When the user relaxes, this part must open a pair of snips. Datum: handle pivot at (0, 0), middle of the tool at z = 0, x toward the hand.

- It pushes apart two 10 mm spacers, at (31, 12.5) and (31, −12.5) when shut. The first spans z = −4.15 to −0.05, the second z = 0.05 to 4.15.
- The handles open 34° from shut and can close 2.8° further.
- Moment between the handles: at least 300 N mm open, at most 1,400 N mm shut.
- A 5.88 mm screw runs through the pivot.
- Room: 8.3 mm between the handle ears; blade tails stand 8.8 mm off the centre line on both sides for 15 mm behind the pivot, and round the pivot in front. Beside the spacers they come within 2.5 mm of that line, but only above z = 0 at the first spacer and only below it at the second.
- It must stay on the spacers by itself.
- Life wanted: 100,000 strokes, oiled, outdoors.
- 50,000 a year.

The room is a short cylinder round a pin, which suits a torsion coil. It is bent on a wire former from 1.8 mm spring steel wire. In the shut tool, as drawn, it has a mean radius of 7.5 mm. About 3.5 turns at 1.81 mm pitch then stand 8.15 mm high, just inside the 8.3 mm gap. It must leave the former 70° less wound, with about 3.3 turns at a mean radius of 7.9 mm. The coil lies 3.7 mm behind the pivot's centre, where the legs draw it against the screw.

Each leg leaves at its own end of the coil, level with its spacer, and ends in a 45° hook round it.

The rate is about 10 N mm per degree. Wound 70° when shut, it gives 700 N mm; 36° remain when open, or 360 N mm. The wire then works up to about 1,300 MPa at the closing stop, before curvature is counted. That is high for 100,000 strokes, so samples must be cycled.

The part in FreeCAD (millimetres):

```python
"""Spring, drawn wound, as it lies in the shut snips; free, its legs stand 70 degrees wider.

The origin is the centre of the coil, 3.66 mm behind the handle pivot.
"""

import math

import FreeCAD as App
import Part
from FreeCAD import Vector

HANDLE_PIVOT = 23  # behind the blade pivot
TAIL_X, TAIL_Y = 54, 12.5  # spacers, from the blade pivot
SPACER_D = 10
SHOULDER_D = 5.88
WIRE = 1.8
COIL_R = 7.5
COIL_PITCH = 1.81
COILS = 3
HOOK_ANGLE = 45
HOOK_R = (SPACER_D + WIRE) / 2
COIL_X = HANDLE_PIVOT + COIL_R - (SHOULDER_D + WIRE) / 2  # the legs draw the coil back until it bears on the handle pivot
LEG = math.sqrt((TAIL_X - COIL_X) ** 2 + TAIL_Y**2 - (COIL_R + HOOK_R) ** 2)
LEG_ANGLE = math.degrees(math.atan2(TAIL_Y, TAIL_X - COIL_X) - math.atan2(COIL_R + HOOK_R, LEG))
WRAP = 360 * COILS + 180 - 2 * LEG_ANGLE
COIL_H = COIL_PITCH * WRAP / 360


def polar(length, degrees):
    angle = math.radians(degrees)
    return Vector(length * math.cos(angle), length * math.sin(angle), 0)


def spring_path():
    """From the hook on the first spacer, round the handle pivot, to the hook on the second."""
    origin, x_axis, z_axis = Vector(0, 0, 0), Vector(1, 0, 0), Vector(0, 0, 1)
    start = polar(COIL_R, 90 + LEG_ANGLE) - Vector(0, 0, COIL_H / 2)
    leg_end = start + polar(LEG, LEG_ANGLE)
    screw = leg_end + polar(HOOK_R, LEG_ANGLE + 90)
    hook = Part.Arc(
        screw + polar(HOOK_R, LEG_ANGLE - 90 + HOOK_ANGLE),
        screw + polar(HOOK_R, LEG_ANGLE - 90 + HOOK_ANGLE / 2),
        leg_end,
    ).toShape()
    leg = Part.LineSegment(leg_end, start).toShape()
    helix = Part.makeHelix(COIL_PITCH, COIL_H, COIL_R).translated(Vector(0, 0, -COIL_H / 2))
    coil = helix.rotated(origin, z_axis, 90 + LEG_ANGLE).Edges[0]
    path = Part.Wire(
        [hook, leg, coil, leg.rotated(origin, x_axis, 180), hook.rotated(origin, x_axis, 180)]
    )
    return path, hook.valueAt(hook.FirstParameter), hook.tangentAt(hook.FirstParameter)


path, tip, direction = spring_path()
profile = Part.Wire([Part.Circle(tip, direction, WIRE / 2).toShape()])
result = path.makePipeShell([profile], True, True)  # solid, Frenet
Part.show(result)
```
